The gearbox of a floor robot's brush roller needs its second half: it closes the case, holds the gears' free ends and hangs the drive on the roller housing. Datum: z from the base plate's outer face; x from the motor axis toward the output.

- The plate's inner face is at z 1.8.
- Pinion on x 0: 16 mm across, top at z 9.8.
- Cluster gear at x 21.6: 29.6 mm across, top at z 9.4, on a 2 mm pin that ends at z 12.9.
- Output gear at x 39.6: 29.6 mm across, with a journal up to z 13.2 that tapers from 5 mm at z 9.2 to 4.9 mm at z 12.9.
- Plate dowels, 2 mm, up to z 6.4: (-12.3, 0) and (39.6, 19.6). Plate holes for 2 mm screws: (11, ±14) and (30.6, ±15).
- Housing pads with 2.2 mm screws: (22, ±21), faces at z 1.8.
- Output: 0.07 N m, peak 0.16, at 1,200 rpm. Dusty.
- 200,000 a year.

Gear centres must hold while the drive warms up, so the cover is moulded in PBT-GF30, which is stiff and takes up little moisture.

The plan is a tapered capsule that follows the gears, with 1.6 mm walls and a 1.8 mm roof. The cluster's teeth pass the walls and the nearest screw bosses with about 0.4 mm to spare.

Under the roof, a boss with a 5.15 mm bore carries the output journal over about 3 mm. At peak torque the tooth force is 0.16 / 0.0144 = 11 N, light enough for a plain bearing. A second boss holds the cluster's pin and stops 0.15 mm above the gear. Both bores are chamfered, because their shafts enter blind.

Four bosses take the screws. One dowel enters a boss and the other a lug outside the wall, so they locate the cover over a long base. Two flat ears, 1.8 mm thick, lie on the housing pads.

CAD program (build123d, mm):

```python
"""Roller gear cover."""

from math import acos, atan2, cos, degrees, hypot, radians, sin, tan
from build123d import *

THIN = 1.8
DRAFT = 1
TALL_DRAFT = 0.6
MODULE = 0.6
PINION_TEETH = 12
WHEEL_TEETH = 48
ROLLER_PINION_TEETH = 24
STAGE = MODULE * (PINION_TEETH + WHEEL_TEETH) / 2
ARM = 3 * STAGE
ROLLER_REACH = STAGE + MODULE * (ROLLER_PINION_TEETH + WHEEL_TEETH) / 2
PLATE, CEILING, CASE_TOP, CASE_R, CASE_WALL = 1.8, 12.9, 14.7, 18, 1.6
SECOND_Z = 2.1
FIRST_Z = 5.2
PINION_FACE = 4.5
WHEEL_FACE = 2.8
GEAR_PIN = 12
PIN_FOOT = {SECOND_Z: 0.9, FIRST_Z: 2}
LEAD_IN = 0.35
ROLLER_CASE_SCREWS = [(x, s * y) for x, y in ((11, 14), (ROLLER_REACH - STAGE / 2, 15)) for s in (1, -1)]
ROLLER_EARS = [(22, -21), (22, 21)]
CASE_DOWELS, ROLLER_DOWELS, DOWEL_D, DOWEL_LENGTH = [(-12.3, 0), (27, 15.2)], [(-12.3, 0), (ROLLER_REACH, 19.6)], 2, 4.6  # they enter the cover before the pins do
CLEAR_22 = 2.5
PILOT_20 = 1.55


def polar(r, angle, about=(0, 0)):
    return about[0] + r * cos(radians(angle)), about[1] + r * sin(radians(angle))


def upward(face):
    return face if face.normal_at().Z > 0 else -face


def outline(*corners):
    """A polygon; a third number rounds that corner."""
    points, runs = [Vector(c[0], c[1]) for c in corners], []
    for k, (p, corner) in enumerate(zip(points, corners)):
        radius = corner[2] if len(corner) > 2 else 0
        if not radius:
            runs.append([p])
            continue
        a, b = (points[k - 1] - p).normalized(), (points[(k + 1) % len(points)] - p).normalized()
        half = acos(a.dot(b)) / 2
        runs.append([p + a * (radius / tan(half)), p + (a + b).normalized() * (radius / sin(half) - radius), p + b * (radius / tan(half))])
    edges = []
    for run, following in zip(runs, runs[1:] + runs[:1]):
        if len(run) == 3:
            edges.append(Edge.make_three_point_arc(*run))
        if (following[0] - run[-1]).length > 1e-6:
            edges.append(Edge.make_line(run[-1], following[0]))
    return upward(Face(Wire(edges)))


def disc(d, at=(0, 0)):
    return Face(Wire.make_circle(d / 2, Plane((at[0], at[1], 0))))


def discs(d, places):
    return [disc(d, at) for at in places]


def capsule(a, b, d, d_end=None):
    """Two circles and their tangents."""
    ra, rb = d / 2, (d_end or d) / 2
    way, lean = degrees(atan2(b[1] - a[1], b[0] - a[0])), degrees(acos((ra - rb) / hypot(b[0] - a[0], b[1] - a[1])))
    tail, head = [polar(ra, way + t, a) for t in (lean, 180, -lean)], [polar(rb, way + t, b) for t in (-lean, 0, lean)]
    return upward(Face(Wire([Edge.make_three_point_arc(*tail), Edge.make_line(tail[2], head[0]), Edge.make_three_point_arc(*head), Edge.make_line(head[2], tail[0])])))


def prism(face, z0, z1, draft=DRAFT, on=Plane.XY):
    """An extrusion that has the outline's size at z0 and narrows toward z1."""
    solid = Solid.extrude(Pos(0, 0, z0) * face, (0, 0, z1 - z0))
    if draft:
        sides = [f for f in solid.faces() if abs(f.normal_at().Z) < 0.5]
        solid = solid.draft(sides, Plane((0, 0, z0), z_dir=(0, 0, 1 if z1 > z0 else -1)), draft)
    return solid if on is Plane.XY else on.location * solid


def lathe(profile, at=(0, 0), a0=0, a1=360):
    """A profile of (radius, z) corners, revolved about an upright axis."""
    return Pos(*at) * Rot(0, 0, a0) * Solid.revolve(Plane.XZ.location * outline(*profile), a1 - a0, Axis.Z)


def listed(faces):
    return faces if isinstance(faces, list) else [faces]


def pad(faces, z0, z1, draft=DRAFT, on=Plane.XY):
    add([prism(f, z0, z1, draft, on) for f in listed(faces)])


def pocket(faces, z0, z1, draft=DRAFT, on=Plane.XY):
    add([prism(f, z0, z1, draft, on) for f in listed(faces)], mode=Mode.SUBTRACT)


def pierce(faces, z0, z1, on=Plane.XY):
    pocket(faces, z0, z1, 0, on)


def pilot(d, places, mouth, end):
    """Cored holes for thread-forming screws, a little over d at the mouth."""
    pocket(discs(d + 0.1, places), mouth, end, 0.7)


def remove(solids):
    add(solids, mode=Mode.SUBTRACT)


def lead_in(d, places, z, way=1):
    """Chamfers the mouths of holes that run from the face at z along way."""
    remove([lathe([(0, z), (d / 2 + LEAD_IN, z), (d / 2, z + way * LEAD_IN), (0, z + way * LEAD_IN)], at) for at in places])


def round_top(part, z, radius):
    """Rounds the outer edge of the face at that height."""
    face = max((f for f in part.faces().filter_by(Plane.XY) if abs(f.center().Z - z) < 1e-4), key=lambda f: f.area)
    fillet(face.outer_wire().edges(), radius)


def gear_places(reach):
    """Where the clusters stand, and how high."""
    return [(reach - STAGE, SECOND_Z)] + ([(STAGE, FIRST_Z)] if reach == ARM else [])


def cover_features(reach, screws, dowels=CASE_DOWELS):
    """Screw and dowel bosses, pin seats and the output journal's bearing under a gear cover."""
    pad(discs(4.7, screws + dowels), CEILING, PLATE)
    pad(disc(8.2, (reach, 0)), CEILING, 9.8)
    pilot(PILOT_20, screws, PLATE, CEILING - 0.4)
    pocket(discs(DOWEL_D + 0.1, dowels), PLATE, PLATE + DOWEL_LENGTH + 1, 0.5)
    pierce(disc(5.15, (reach, 0)), 9, CEILING + 0.45)
    lead_in(5.15, [(reach, 0)], 9.8)
    for x, z in gear_places(reach):
        seat = z + PINION_FACE + WHEEL_FACE + 0.15
        pad(disc(4.8, (x, 0)), CEILING, seat)
        pierce(disc(2.05, (x, 0)), 9, PIN_FOOT[z] + GEAR_PIN + 0.1)
        lead_in(2.05, [(x, 0)], seat)


def roller_case_plan(inset=0.0):
    return capsule((0, 0), (ROLLER_REACH, 0), 2 * (CASE_R - 2 - inset), 2 * (CASE_R - 0.2 - inset))


def dowel_lug():
    x, y = ROLLER_DOWELS[1]
    return capsule((x, y), (x, y - 3), 5)


with BuildPart() as cover:
    pad(roller_case_plan(), PLATE, CASE_TOP, TALL_DRAFT)
    round_top(cover, CASE_TOP, 1.5)
    pad([*(capsule(p, (p[0], p[1] * 0.8), 6) for p in ROLLER_EARS), dowel_lug()], PLATE, PLATE + THIN, 0)
    pocket(roller_case_plan(CASE_WALL), PLATE, CEILING, TALL_DRAFT)
    cover_features(ROLLER_REACH, ROLLER_CASE_SCREWS, ROLLER_DOWELS[:1])
    pierce([*discs(CLEAR_22, ROLLER_EARS), disc(DOWEL_D + 0.1, ROLLER_DOWELS[1])], 0, 5)

result = cover.part
```
